Six of these windings, potted side by side at 20 mm pitch, drive the table of a linear motor stage; at 250 stages a year that is 1500. Each moves between two rows of 34 mm long magnets that alternate every 15 mm and give about 0.66 T, and at 1.6 A rms it should add about 6 N of thrust and lose no more than 2.2 W cold, in still air. The potting leaves it 7.5 mm of thickness and 19.5 mm along the travel, because a 0.5 mm sensor film lies between some neighbours, and across the travel it may reach from 21.6 mm on one side of its centre to 22.5 mm on the other; on that second side both ends must pass through a circuit board and end 27.7 mm from the centre, 2.2 mm apart.

Thrust at a given loss depends on how much copper fills the room, so I wind flat wire, 1.8 × 0.18 mm, whose turns leave few gaps. At 1.6 A it carries 1.6 / 0.324 = 4.9 A/mm².

Four flat discs of 43 turns stack to 7.3 mm. Each turn takes 0.2 mm with its enamel, so the build is 8.6 mm. In a 19.4 × 42.5 mm outline that leaves an eye of 2.2 × 25.3 mm. The 172 turns average 80 mm, so the wire is 13.8 m long and has 0.73 Ω: 0.73 × 1.6² = 1.9 W.

A disc wound from the outside in would leave one end in the eye, with no way out within the thickness. The discs are therefore wound in pairs from a common inner turn, which brings both ends to the rim. They leave there on 0.5 mm round pins, 2.2 mm apart.

CAD program (CadQuery, mm):

```python
"""Coil."""

import cadquery as cq

COIL_W, COIL_L, COIL_T, COIL_BUILD, COIL_Y = 19.4, 42.5, 7.3, 8.6, 5
LEAD_D, LEAD_PITCH, LEAD_END = 0.5, 2.2, 32.7


def leads(y0, y1, across, above):
    return (
        cq.Workplane("XZ", origin=(0, y0, 0))
        .rarray(LEAD_PITCH, LEAD_PITCH, across, above)
        .circle(LEAD_D / 2)
        .extrude(y0 - y1)
    )


window = (
    cq.Workplane("XY")
    .box(COIL_W - 2 * COIL_BUILD, COIL_L - 2 * COIL_BUILD, COIL_T)
    .edges("|Z")
    .fillet(1)
)
coil = (
    cq.Workplane("XY")
    .box(COIL_W, COIL_L, COIL_T)
    .edges("|Z")
    .fillet(COIL_BUILD + 1)
    .cut(window)
    .union(leads(COIL_L / 2 - 1, LEAD_END - COIL_Y, 2, 1))  # the discs are alpha-wound in pairs, so both ends lie on the rim, on round pins
)

result = coil
```
